A load backrest made of 25 mm steel tube stands on a forklift's 15 mm fork plate, and this is the piece between them, one at each side. The plate has two M10 threads, one 215 mm above the other, 14 mm in from its outer edge. The tube comes down on the same line: it ends 35 mm above the lower thread, runs straight up to 104 mm, then bends outward. A fork set to its widest has its side 29 mm from the plate's edge and must not be able to slide off past this piece. Loose boxes lean back on the tube with 300 N, 655 mm above the lower thread. Screws are M10 x 25. Yearly need: 240.

The fork leaves a strip 29 mm wide, and a 28 mm plate fills it. Laid flat on the fork plate, it becomes the fork's end stop without another part. I cut it by laser from 15 mm S355, 255 mm long, which leaves 20 mm past each screw. The M10 x 25 screws then have 10 mm of thread in the fork plate.

The tube is welded along the front face between the screws, and both heads stay clear of it: the lower one sits under its end, and the tube has bent away before it reaches the upper one.

Leaning boxes pry at the lower screw: 300 N x 551 mm / 104 mm = 1.6 kN. Over the 35 mm up to the tube's end that bends the foot with 56 N m, or 53 N/mm². The holes are 11 mm, for easy fitting, and the corners are rounded to 8 mm.

CAD program (FreeCAD, mm):

```python
"""Backrest foot. It also keeps the fork from sliding off the fork plate.

x runs outward from the truck's middle and y up from the ground, with the forks down: the lower thread is at (366, 245), the plate's outer edge at x = 380.
"""

import FreeCAD as App
import Part
from FreeCAD import Vector

SHIFTER_X = 380
REST_FOOT_X = 366
REST_FOOT_T = 15
REST_BOLTS = [(REST_FOOT_X, 245), (REST_FOOT_X, 460)]
CLEAR = {3: 3.4, 4: 4.5, 5: 5.5, 6: 6.6, 8: 9, 10: 11, 12: 13.5, 16: 17.5, 20: 22}


def oblong(x0, x1, y0, y1, z0, z1, r=0):
    """A block with its upright edges rounded by r."""
    block = Part.makeBox(x1 - x0, y1 - y0, z1 - z0, Vector(x0, y0, z0))
    if r:
        upright = [e for e in block.Edges if e.BoundBox.ZLength > (z1 - z0) / 2]
        block = block.makeFillet(r, upright)
    return block


def boss(d, z0, z1, at=((0, 0),)):
    return [Part.makeCylinder(d / 2, abs(z1 - z0), Vector(x, y, min(z0, z1))) for x, y in at]


part = oblong(2 * REST_FOOT_X - SHIFTER_X, SHIFTER_X, REST_BOLTS[0][1] - 20, REST_BOLTS[1][1] + 20, 0, REST_FOOT_T, 8)
part = part.cut(boss(CLEAR[10], 0, REST_FOOT_T, REST_BOLTS))

result = part
Part.show(result)
```
